Between a circuit board and the metal angle that carries it, something must keep solder joints off the metal. Datum: middle of the leg, level with the underside of the angle's foot; x across, y up the leg.
- Leg: aluminium, 15 wide, top edge at y 48 with R1.5 corners. The bend's curve ends at y 3.
- Board: parallel to the leg, 2.5 mm away, reaching beyond its top. Over the leg, parts on the board's back stand up to 2.2 mm high.
- Standoffs: 4.2 mm across, at (0, 7.5) and (1.2, 43).
- A thermal pad, 7 x 7, centred at (0, 32), must touch bare metal.
- The leg has a notch at its edge x -7.5, 3.2 deep and 6 long, centred at y 24.6. It must stay open.
- Voltage: 24 V, with surges to 45 V.
- Near a motor at about 75 °C.
- It has to stay in place while the board is fitted.
- 1,500 a year.

Only 0.3 mm is left between the tallest parts and the leg, so the insulator is a film: PET, 0.25 mm thick. That is ample for 45 V and stands the warmth near the motor. It is self-adhesive and sits still while the board goes on.

It covers the leg's full 15 mm width. It starts at y 3.2, just above the bend, where it can lie flat. It ends at y 49, 1 mm past the leg's top, so that the cut metal edge can't touch a joint behind the board.

The openings are a little larger than what passes through them, since the film is placed by hand. The standoff holes are 5 mm for 4.2, and the pad's window is 8 x 8 mm for 7 x 7. The notch follows the leg's own. All of it is cut in one stroke of a steel-rule die, a cheap tool. The four outer corners are rounded, so that they don't start to peel. The two at the notch's mouth are square, and must be rubbed down firmly.

CAD program (CadQuery, mm):

```python
"""Insulator. x across the carrier, y up from its foot."""

import cadquery as cq

CARRIER_W = 15
CARRIER_CORNER = 1.5
STANDOFFS = [(0, 7.5), (1.2, 43)]
BOARD_L = 52
BOARD_LIFT = 4
BRIDGE_AT = (0, 2)  # the motor bridge on the board, over the thermal pad
PAD_W = 7
PAD_L = 7
FILM_T, FILM_FROM, FILM_TO, FILM_HOLE, FILM_GAP = 0.25, 3.2, 49, 5, 0.5
FILM_WINDOW_AT = (BRIDGE_AT[0], BOARD_LIFT + BOARD_L / 2 + BRIDGE_AT[1])
OPTO_AT, OPTO_NOTCH_DEEP, OPTO_NOTCH_L = (-6.2, -5.4), 3.2, 6  # the inner optocoupler, the tallest part behind the board: carrier and film are notched for it
OPTO_NOTCH_AT = (-CARRIER_W / 2, BOARD_LIFT + BOARD_L / 2 + OPTO_AT[1])


def rounded_plate(at, width, length, corner):
    return (
        cq.Workplane("XY")
        .center(*at)
        .rect(width, length)
        .extrude(FILM_T)
        .edges("|Z")
        .fillet(corner)
    )


notch = rounded_plate(OPTO_NOTCH_AT, 2 * OPTO_NOTCH_DEEP, OPTO_NOTCH_L, CARRIER_CORNER)
holes = cq.Workplane("XY").pushPoints(STANDOFFS).circle(FILM_HOLE / 2).extrude(FILM_T)
window = rounded_plate(FILM_WINDOW_AT, PAD_W + 2 * FILM_GAP, PAD_L + 2 * FILM_GAP, 2 * FILM_GAP)

film = (
    rounded_plate((0, (FILM_FROM + FILM_TO) / 2), CARRIER_W, FILM_TO - FILM_FROM, CARRIER_CORNER)
    .cut(notch)
    .cut(holes)
    .cut(window)
)

result = film
```
